- Case of a robot joint drive: it carries the output bearing, gears and motor, and sheds the motor's heat to dry indoor air. Keep it light. 400 a year.
- Datum: front mounting face, rearwards positive.
- Robot frame: pilot 144 (0/-0.04) ahead of 0; 12 M5 on 154 at 0, and 12 M5 on 157 at 51.
- Rear plate at 51: spigot 149.96, 1.5 deep; six M3 on 157, 5° from the M5s.
- Crossed roller bearing, 126 outside, from -10 to -2; touch its outer ring only, outside 121.
- Clamp ring ahead of -9: 12 M4 on 134.
- Fixed ring gear: pilot 120.96, lug face at 4, lugs to 143 across; 12 M4 from 15° and three 5 mm dowels from 22.5°, on 134 (M5s and clamp screws from 0°). It passes on 428 N·m.
- Rotor, 148.5 across, turns inside from 21 to 49.
- Loads: 6 kN radial, 5.4 kN axial. Outside at most 185.

Everything here shares one axis, so I turn the case from thick 6061-T6 tube and cut the bearing's seat and the gear's 121 pilot in one chucking. The seat stops 1 short of the bearing's front face, which lets the clamp press the ring.

The rear threads on 157 fix the rest. A bore of 150 clears the rotor by 0.75 and leaves 1 inside the M5 threads; an outside of 166 closes them in. Thirteen grooves, 2 wide, add cooling surface and save weight. They are 2 deep, but 1.5 beside the rear threads, where only 0.5 of wall remains.

Between the ends I open the bore to 158, which leaves 2 under the grooves, and mill scallops between the screw bosses.

The dowels are pressed over 7 mm. Their holes are relieved to 5.2 over the front 6, because just 1.4 of metal separates them from the bearing seat there. Black anodising protects the outside.

The part in CadQuery (millimetres):

```python
"""Housing.

Each _Z and _TOP is a height rearwards from a plane 16 ahead of the front mounting face.
The solid's own origin is on the axis in its front end, 9 ahead of that face.
"""

import math
import cadquery as cq

EDGE = 0.3
LEAD = 0.5  # lead-in of seats and spigots
PITCH = {2: 0.4, 2.5: 0.45, 3: 0.5, 4: 0.7, 5: 0.8}
BODY_D = 166
PILOT_D = 144 - 0.02  # host's pilot 144, 0/-0.04
CLAMP_Z = 3
NOSE_Z = 7
SHOULDER_Z = CLAMP_Z + 13
REAR_Z = CLAMP_Z + 69
SEAM_Z = REAR_Z - 5
MOUNT_DEPTH = 9  # of all M5 threads


def around(diameter, angles):
    """Points on a circle about the axis."""
    return [(diameter / 2 * math.cos(math.radians(a)), diameter / 2 * math.sin(math.radians(a))) for a in angles]


def spaced(count, first=0):
    return [first + 360 / count * k for k in range(count)]


FRONT_MOUNTS = around(154, spaced(12))
REAR_MOUNTS = around(157, spaced(12))
PLATE_SCREWS = around(157, spaced(6, -5))
CLAMP_SCREWS = around(134, spaced(12))
ROLLER = (110, 126, 8)
ROLLER_Z = 6
ROLLER_TOP = ROLLER_Z + ROLLER[2]
ROLLER_ABUTMENT_D = 121  # touches the outer ring only
GROOVES, GROOVE_PITCH, GROOVE_W = 13, 3.8, 2
GROOVE_ZS = [(SHOULDER_Z + SEAM_Z - GROOVE_W) / 2 + GROOVE_PITCH * (k - GROOVES // 2) for k in range(GROOVES)]
BORE_D = 150
FLOOR_Z, FLOOR_D = 20, 145
RELIEF_D, RELIEF_Z, RELIEF_TOP = 158, 30, 53
GROOVE_DS = [BODY_D - (3 if z + GROOVE_W > RELIEF_TOP else 4) for z in GROOVE_ZS]
SCALLOP_D, SCALLOP_W, SCALLOP_Z = RELIEF_D - 0.4, 12, FLOOR_Z + 0.5
SCALLOPS = ((7.5, 15), (37.5, 12))  # first angle and sweep, between the screw bosses, in each sixth
RING_PCD, RING_ANGLES = 134, spaced(12, 15)
RING_SCREWS = around(RING_PCD, RING_ANGLES)  # M4 at 5.5 kN each
RING_DOWEL_D = 5
RING_DOWEL_ANGLES = spaced(3, RING_ANGLES[0] + 7.5)
RING_DOWELS = around(RING_PCD, RING_DOWEL_ANGLES)  # pressed in flush with the nose, and shut in by bearing clamp and gear cover
DOWEL_RELIEF_D, DOWEL_RELIEF = 5.2, 6  # keeps their press fit off the roller bearing's seat
CLAMP_THREAD, PLATE_THREAD = 6, 6.5
RING_RELIEF_D, RING_RELIEF = 4.2, 4  # the ring gear's threads are cut from the front, through this relief
HOUSING = [
    (ROLLER[1], NOSE_Z, EDGE), (PILOT_D, NOSE_Z, EDGE), (PILOT_D, SHOULDER_Z), (BODY_D, SHOULDER_Z, EDGE),
    (BODY_D, SEAM_Z, EDGE), (BORE_D, SEAM_Z, EDGE), (BORE_D, RELIEF_TOP), (RELIEF_D, RELIEF_TOP), (RELIEF_D, RELIEF_Z),
    (FLOOR_D, RELIEF_Z), (FLOOR_D, FLOOR_Z), (ROLLER_ABUTMENT_D, FLOOR_Z, LEAD), (ROLLER_ABUTMENT_D, ROLLER_TOP, EDGE),
    (ROLLER[1], ROLLER_TOP)]


def corners(profile):
    """A profile's corners as (radius, height), with its chamfers cut."""
    points, out = [cq.Vector(p[0] / 2, p[1]) for p in profile], []
    for k, corner in enumerate(profile):
        here, beside = points[k], (points[k - 1], points[(k + 1) % len(points)])
        out += [here + (p - here).normalized() * corner[2] for p in beside] if len(corner) > 2 else [here]
    return [(p.x, p.y) for p in out]


def level(z):
    """The workplane at height z."""
    return cq.Workplane("XY", origin=(0, 0, z - NOSE_Z))


def drilled_depth(size, depth):
    return depth + 1.6 * PITCH[size]


def plain_hole(body, points, z, diameter, depth, front=False):
    """Cut holes that enter at height z from the rear, or from the front."""
    return body.cut(level(z).pushPoints(points).circle(diameter / 2).extrude(depth if front else -depth))


def tapped_hole(body, points, z, size, depth, front=False):
    body = plain_hole(body, points, z, size, depth, front)
    return plain_hole(body, points, z, size - PITCH[size], drilled_depth(size, depth), front)


def scallops():
    pockets = level(SCALLOP_Z)
    for sixth in spaced(6):
        for first, sweep in SCALLOPS:
            angles = [sixth + first + sweep * t for t in (0, 0.5, 1)]
            outer = around(SCALLOP_D, angles)
            inner = around(SCALLOP_D - 2 * SCALLOP_W, angles)
            pockets = (
                pockets.moveTo(*outer[0])
                .threePointArc(outer[1], outer[2])
                .tangentArcPoint(inner[2], relative=False)
                .threePointArc(inner[1], inner[0])
                .tangentArcPoint(outer[0], relative=False)
                .close()
            )
    return pockets.extrude(SEAM_Z)


housing = (
    cq.Workplane("XZ")
    .polyline([(r, z - NOSE_Z) for r, z in corners(HOUSING)])
    .close()
    .revolve(360, (0, 0, 0), (0, 1, 0))
)
grooves = (
    cq.Workplane("XZ")
    .pushPoints([(d / 2 + 5 / 2, z - NOSE_Z + GROOVE_W / 2) for d, z in zip(GROOVE_DS, GROOVE_ZS)])
    .rect(5, GROOVE_W)
    .revolve(360, (0, 0, 0), (0, 1, 0))
)
housing = housing.cut(grooves).cut(scallops())

housing = tapped_hole(housing, FRONT_MOUNTS, SHOULDER_Z, 5, MOUNT_DEPTH, front=True)
housing = tapped_hole(housing, CLAMP_SCREWS, NOSE_Z, 4, CLAMP_THREAD, front=True)
housing = tapped_hole(housing, REAR_MOUNTS, SEAM_Z, 5, MOUNT_DEPTH)
housing = tapped_hole(housing, PLATE_SCREWS, SEAM_Z, 3, PLATE_THREAD)
housing = plain_hole(housing, RING_SCREWS, NOSE_Z, 4, FLOOR_Z - NOSE_Z, front=True)
housing = plain_hole(housing, RING_SCREWS, NOSE_Z, RING_RELIEF_D, RING_RELIEF, front=True)
housing = plain_hole(housing, RING_DOWELS, NOSE_Z, RING_DOWEL_D, FLOOR_Z - NOSE_Z, front=True)
housing = plain_hole(housing, RING_DOWELS, NOSE_Z, DOWEL_RELIEF_D, DOWEL_RELIEF, front=True)

result = housing
```
